Four spacers lift a stage's table 20 above its guide blocks; design one, for 2,000 a year. Seen from the middle of the guide block's top, M4 screws come down from the table on a 26 × 26 square and thread into the guide block. The table has two 4 mm dowels, standing 6 down from its underside, 46 apart along the travel and set 9 inboard; they must fix the spacer's place and angle. Inboard, a fixed block passes 20 from the centre. The next spacer is centred 80 away along the travel, and a grease gun needs about 15 between the two. The outer side should offer an M5 fixing for a switch flag. The worst load is 825 N down or 575 N up, in a dry workshop.

Height matters more than strength here: four unequal spacers would twist the table. They are milled from 6061-T6 and faced as a set to one 20 mm height.

The plan is 60 × 35 mm. Its half width of 17.5 mm passes the fixed block with 2.5 mm, and its length leaves 20 mm to the next spacer for the grease gun. Four 4.5 mm holes pass the M4 screws.

Two tight dowel holes would fight any error in the 46 mm spacing. One hole is therefore reamed to 3.98 mm for a press fit and fixes the place. The other dowel enters a slot, 4.05 wide and 4.6 long, which fixes the angle and forgives 0.3 mm either way along the travel. The slot is 7 mm deep, so the dowel never bottoms.

The flag's M5 thread, 10 deep, is at mid-height of the outer side.

CAD program (CadQuery, mm):

```python
"""Riser. Its outer side, with the M5 hole for a switch flag, is -y. The four are faced as a set, to one height."""

import math
import cadquery as cq

PITCH = {2: 0.4, 4: 0.7, 5: 0.8, 6: 1.0, 12: 1.0, 34: 1.0}  # M12 and M34 are fine threads, not used in this part
TAP_DRILL = {4: 3.3, 5: 4.2, 6: 5.0, 34: 33}
CLEAR = {4: 4.5, 5: 5.5, 6: 6.6}
DRILL_ANGLE = 118
TAP_RUN_OUT = 4  # pitches drilled beyond a blind thread
FLAG_M = 5
GUIDE_M = 4
EDGE = 0.3  # edge break
DOWEL_TIGHT = 3.98
DOWEL_DEPTH, DOWEL_DRILL, DOWEL_DRILL_DEPTH = 6, 3.8, 7
GUIDE_PATTERN = 26
RISER_L, RISER_W, RISER_H = 60, 35, 20
FLAG_THREAD = 10
RISER_DOWEL_X, RISER_DOWEL_Y = 23, 9
DOWEL_SLOT_L, DOWEL_SLOT_W, DOWEL_SLOT_DEPTH = 4.6, 4.05, 7  # a riser is pressed on one dowel; the other clocks it in this slot


def point_length(d):
    return d / 2 / math.tan(math.radians(DRILL_ANGLE / 2))


def turned(profile):
    """A body of revolution about Z from (radius, z) corners."""
    return cq.Workplane("XZ").polyline(profile).close().revolve(360, (0, 0, 0), (0, 1, 0))


def blind_tool(d, depth, drill, drill_depth):
    """A tapped or reamed blind hole with its pilot hole and drill point, down from z = 0."""
    return turned([(0, 0), (d / 2 + EDGE, 0), (d / 2, -EDGE), (d / 2, -depth), (drill / 2, -depth),
                   (drill / 2, -drill_depth), (0, -drill_depth - point_length(drill))])


def tapped_tool(m, depth):
    return blind_tool(m, depth, TAP_DRILL[m], depth + TAP_RUN_OUT * PITCH[m])


def dowel_tool():
    return blind_tool(DOWEL_TIGHT, DOWEL_DEPTH, DOWEL_DRILL, DOWEL_DRILL_DEPTH)


# plate with all its edges broken
riser = (
    cq.Workplane("XY")
    .rect(RISER_L, RISER_W)
    .extrude(RISER_H)
    .edges("|Z")
    .chamfer(EDGE)
    .faces("|Z")
    .edges()
    .chamfer(EDGE)
)

# guide screw holes and dowel hole
riser = (
    riser.faces(">Z")
    .workplane(origin=(0, 0, RISER_H))
    .rarray(GUIDE_PATTERN, GUIDE_PATTERN, 2, 2)
    .hole(CLEAR[GUIDE_M])
    .cut(dowel_tool().translate((-RISER_DOWEL_X, RISER_DOWEL_Y, RISER_H)))
)

# dowel slot, with its rim broken
riser = (
    riser.faces(">Z")
    .workplane(origin=(RISER_DOWEL_X, RISER_DOWEL_Y, RISER_H))
    .slot2D(DOWEL_SLOT_L, DOWEL_SLOT_W)
    .cutBlind(-DOWEL_SLOT_DEPTH)
    .edges(cq.selectors.BoxSelector(
        (RISER_DOWEL_X - DOWEL_SLOT_L / 2 - EDGE, RISER_DOWEL_Y - DOWEL_SLOT_W / 2 - EDGE, RISER_H - EDGE),
        (RISER_DOWEL_X + DOWEL_SLOT_L / 2 + EDGE, RISER_DOWEL_Y + DOWEL_SLOT_W / 2 + EDGE, RISER_H + EDGE),
    ))
    .chamfer(EDGE)
)

# switch flag thread in the outer side
riser = riser.cut(
    tapped_tool(FLAG_M, FLAG_THREAD)
    .rotate((0, 0, 0), (1, 0, 0), 90)
    .translate((0, -RISER_W / 2, RISER_H / 2))
)

result = riser
```
